- Job: holds an ER32 collet in an SK40 milling spindle.
- Datum: gauge plane, z toward the tool; mm.
- Spindle, changer: ISO 7388-1. Taper 7:24, 44.45 at z 0, 68.4 long; flange 63.55, z 3.2 to 19.1; chip pocket 10 x 4.6; at most 50 across from flange to z 35.
- Pull stud: pilot 17 x 8.2; M16 full to 32 from the tail.
- Collet: seat mouth 32, 8 degrees a side, 34 deep.
- Nut: M40 x 1.5, 16 long; its face stands 8.6 to 13 ahead of the nose, at most z 80.
- Stop screw: M22 x 1.5, 26 long, rear 9 plain at 20; front face set from z 5 to 20.
- Loads: collet thrust 26 kN; side force 3 kN at z 120; coolant 70 bar.
- 12,000 rpm, G6.3; seat run-out 0.005; 50,000 tool changes.
- 8,000 a year; no thread grinder.

Taper and seat must stay hard and true, while the nose takes bending. That calls for 16MnCr5 with a 0.8 mm case over a tough core. The three threads are masked, because the case would go right through their crests. The nose thread's flanks are cut to size before hardening.

Forging suits the shape: a 63.55 mm flange on a 40 mm neck would waste most of a bar.

The nose ends at z 57, so the nut stands at z 70 at most. The stop screw's chamber reaches back to z -21, inside the taper, which keeps the nose short. A 5 mm fillet joins neck and flange and just keeps to the 50 mm limit.

The side force bends the relief behind the nose thread, 37.7 mm across, with 3,000 x 81 = 243 N m, or 63 N/mm².

Four 3 mm holes in the gripper groove balance the notch, the pocket and the unequal slots. The seat is ground with the body held by its taper.

The model, in CadQuery:

```python
"""Body."""

from math import hypot, radians, tan
import cadquery as cq

GAUGE_D, TAPER_L, TAPER = 44.45, 68.4, 7 / 24
TAIL_D = GAUGE_D - TAPER * TAPER_L
FLANGE_D, FLANGE_BACK, FLANGE_FRONT = 63.55, 3.2, 19.1
COLLAR_FILLET = 0.8
CHAMFER, FLANGE_CHAMFER = 1, 0.7
THREAD_SINK = 0.3  # countersink beyond an inside thread's major diameter
GROOVE_Z, GROOVE_ANGLE = 11.1, 30
GROOVE_ROOT_D, GROOVE_ROOT_W, GROOVE_KNEE_D = 56.25, 3.75, 57.8
GROOVE_MOUTH_W = GROOVE_ROOT_W + (FLANGE_D - GROOVE_KNEE_D) * tan(radians(GROOVE_ANGLE))
SLOT_W, SHALLOW_FLOOR, DEEP_FLOOR, SLOT_FLARE_AT = 16.1, 25, 22.8, 30.2
NOTCH, SLOT_FILLET = 18.5, 0.5
CHIP_D, CHIP_DEPTH = 10, 4.6  # data chip pocket, DIN 69873
BALANCE_D, BALANCE_DEPTH, BALANCE_ANGLES = 3, 11.5, (144, 159, 174, 189)
PILOT_D, PILOT_L, PILOT_MOUTH_D, PILOT_LEAD = 17, 8.2, 19, 1.7
PILOT_RELIEF_D, PILOT_RELIEF_W = 17.6, 1.3  # run-out for the grinding wheel
STUD_D, STUD_PITCH, STUD_FULL_DEPTH = 16, 2, 32  # M16
TAP_LEAD = 3  # pitches of run-out behind a full thread
STUD_DEPTH = STUD_FULL_DEPTH + TAP_LEAD * STUD_PITCH
PASSAGE_D = STUD_D - STUD_PITCH
NECK_END, NECK_FILLET = 38, 5
NOSE_Z = 57  # the nut's face stands 70 from the gauge plane on an open collet, 65.6 on one closed by 1
NOSE_D, PITCH, THREAD_L = 40, 1.5, 16  # M40 x 1.5, under the nut
RELIEF_D, RELIEF_FILLET, RELIEF_ANGLE = 37.7, 0.8, 30  # DIN 76-B
RELIEF_DEPTH = (NOSE_D - RELIEF_D) / 2
RELIEF_BACK, RELIEF_FRONT = NECK_END + RELIEF_DEPTH, NOSE_Z - THREAD_L
CREST_END = RELIEF_FRONT + RELIEF_DEPTH / tan(radians(RELIEF_ANGLE))
SEAT_D, SEAT_ANGLE, SEAT_CHAMFER = 32, 8, 0.4
CAVITY_D, CAVITY_DEPTH = 23.5, 34
SEAT_END = NOSE_Z - (SEAT_D - CAVITY_D) / 2 / tan(radians(SEAT_ANGLE))
CAVITY_END = NOSE_Z - CAVITY_DEPTH
STOP_D = 22
STOP_THREAD_END = -17
CHAMBER_END = -21
CHAMBER_D = STOP_D - PITCH
DRILL_POINT = 118


def corner_at(r, z):
    """Selects the sketch's corner that lies at this point."""
    return cq.selectors.NearestToPointSelector((r, z, 0))


def turned(*points):
    """A solid of revolution about Z from its (radius, z) profile."""
    return cq.Workplane("XZ").polyline(points).close().revolve(360, (0, 0, 0), (0, 1, 0))


def drill_point(diameter):
    return diameter / 2 / tan(radians(DRILL_POINT / 2))


def drilled(diameter, depth):
    """A blind hole along +z that ends in the drill's point."""
    return turned((0, 0), (diameter / 2, 0), (diameter / 2, depth), (0, depth + drill_point(diameter)))


rim, neck, tail = FLANGE_D / 2, NOSE_D / 2, -TAPER_L
relief = [(RELIEF_D / 2, RELIEF_BACK), (RELIEF_D / 2, RELIEF_FRONT)]

# Taper, flange, neck and nose
outline = (
    cq.Sketch()
    .polygon([
        (0, tail), (TAIL_D / 2, tail), (GAUGE_D / 2, 0), (GAUGE_D / 2, FLANGE_BACK), (rim, FLANGE_BACK),
        (rim, FLANGE_FRONT), (neck, FLANGE_FRONT), (neck, NECK_END), *relief, (neck, CREST_END),
        (neck, NOSE_Z), (0, NOSE_Z), (0, tail),
    ])
    .vertices(corner_at(TAIL_D / 2, tail) + corner_at(neck, NOSE_Z)).chamfer(CHAMFER).reset()
    .vertices(corner_at(rim, FLANGE_BACK) + corner_at(rim, FLANGE_FRONT)).chamfer(FLANGE_CHAMFER).reset()
    .vertices(corner_at(neck, FLANGE_FRONT)).fillet(NECK_FILLET).reset()
    .vertices(corner_at(GAUGE_D / 2, FLANGE_BACK)).fillet(COLLAR_FILLET).reset()
    .vertices(corner_at(*relief[0]) + corner_at(*relief[1])).fillet(RELIEF_FILLET).reset()
)
body = cq.Workplane("XZ").placeSketch(outline).revolve(360, (0, 0, 0), (0, 1, 0))

# Gripper groove
flank = [(GROOVE_ROOT_D / 2, GROOVE_ROOT_W / 2), (GROOVE_KNEE_D / 2, GROOVE_ROOT_W / 2), (rim, GROOVE_MOUTH_W / 2)]
body = body.cut(turned(*[(r, GROOVE_Z - w) for r, w in flank], *[(r, GROOVE_Z + w) for r, w in reversed(flank)]))

# Stud pilot and thread, coolant passage
floor = tail + PILOT_L
body = body.cut(turned(
    (0, tail), (PILOT_MOUTH_D / 2, tail), (PILOT_D / 2, tail + PILOT_LEAD), (PILOT_D / 2, floor - PILOT_RELIEF_W),
    (PILOT_RELIEF_D / 2, floor - PILOT_RELIEF_W), (PILOT_RELIEF_D / 2, floor),
    (STUD_D / 2 + THREAD_SINK, floor), (STUD_D / 2, floor + THREAD_SINK),
    (STUD_D / 2, tail + STUD_DEPTH), (PASSAGE_D / 2, tail + STUD_DEPTH), (PASSAGE_D / 2, 0), (0, 0),
))

# Collet seat and stop screw chamber
body = body.cut(turned(
    (0, CHAMBER_END - drill_point(CHAMBER_D)), (CHAMBER_D / 2, CHAMBER_END),
    (CHAMBER_D / 2, STOP_THREAD_END), (STOP_D / 2, STOP_THREAD_END),
    (STOP_D / 2, CAVITY_END - THREAD_SINK), (STOP_D / 2 + THREAD_SINK, CAVITY_END),
    (CAVITY_D / 2, CAVITY_END), (CAVITY_D / 2, SEAT_END), (SEAT_D / 2, NOSE_Z), (0, NOSE_Z),
))
body = body.faces(">Z").edges(cq.selectors.RadiusNthSelector(0)).chamfer(SEAT_CHAMFER)

# Drive slots with broken edges, and the orientation notch
slots = cq.Workplane("XY")
for floor, side in ((SHALLOW_FLOOR, -1), (DEEP_FLOOR, 1)):
    wall = [(SLOT_W / 2, side * floor), (SLOT_W / 2, side * SLOT_FLARE_AT),
            (SLOT_W / 2 + rim - SLOT_FLARE_AT, side * rim)]
    slots = slots.polyline(wall + [(-x, y) for x, y in reversed(wall)]).close()
slots = (
    slots.moveTo(NOTCH + rim / 2, -NOTCH - rim / 2).rect(rim, rim)
    .extrude(NECK_END)
    .edges("|Z")
    .filter(lambda e: hypot(e.Center().x, e.Center().y) < GROOVE_ROOT_D / 2)
    .fillet(SLOT_FILLET)
)
body = body.cut(slots)

# Their chamfers on the flange's front
mouths = (
    cq.Sketch()
    .push([(0, -SHALLOW_FLOOR - rim / 2)]).rect(SLOT_W, rim).reset()
    .push([(NOTCH + rim / 2, -NOTCH - rim / 2)]).rect(rim, rim).reset()
    .vertices().fillet(SLOT_FILLET).reset()
)
body = body.cut(
    cq.Workplane("XY", origin=(0, 0, FLANGE_FRONT - FLANGE_CHAMFER))
    .placeSketch(mouths)
    .extrude(2 * FLANGE_CHAMFER, taper=-45)
)

# The deep slot's floor runs out in the neck's fillet, so only its walls are chamfered
body = body.cut(
    cq.Workplane("XZ", origin=(0, DEEP_FLOOR, FLANGE_FRONT - FLANGE_CHAMFER))
    .polyline([
        (-SLOT_W / 2, 0), (SLOT_W / 2, 0),
        (SLOT_W / 2 + 2 * FLANGE_CHAMFER, 2 * FLANGE_CHAMFER),
        (-SLOT_W / 2 - 2 * FLANGE_CHAMFER, 2 * FLANGE_CHAMFER),
    ])
    .close()
    .extrude(-rim)
)

# Data chip pocket
body = body.cut(
    cq.Workplane("XZ", origin=(0, -SHALLOW_FLOOR, GROOVE_Z))
    .circle(CHIP_D / 2)
    .extrude(-CHIP_DEPTH)
    .faces(">Y").edges().fillet(SLOT_FILLET)
)

# Balancing holes
hole = (
    drilled(BALANCE_D, BALANCE_DEPTH + 1)
    .rotate((0, 0, 0), (0, 1, 0), -90)
    .translate((GROOVE_ROOT_D / 2 + 1, 0, GROOVE_Z))
)
for angle in BALANCE_ANGLES:
    body = body.cut(hole.rotate((0, 0, 0), (0, 0, 1), angle))

result = body
```
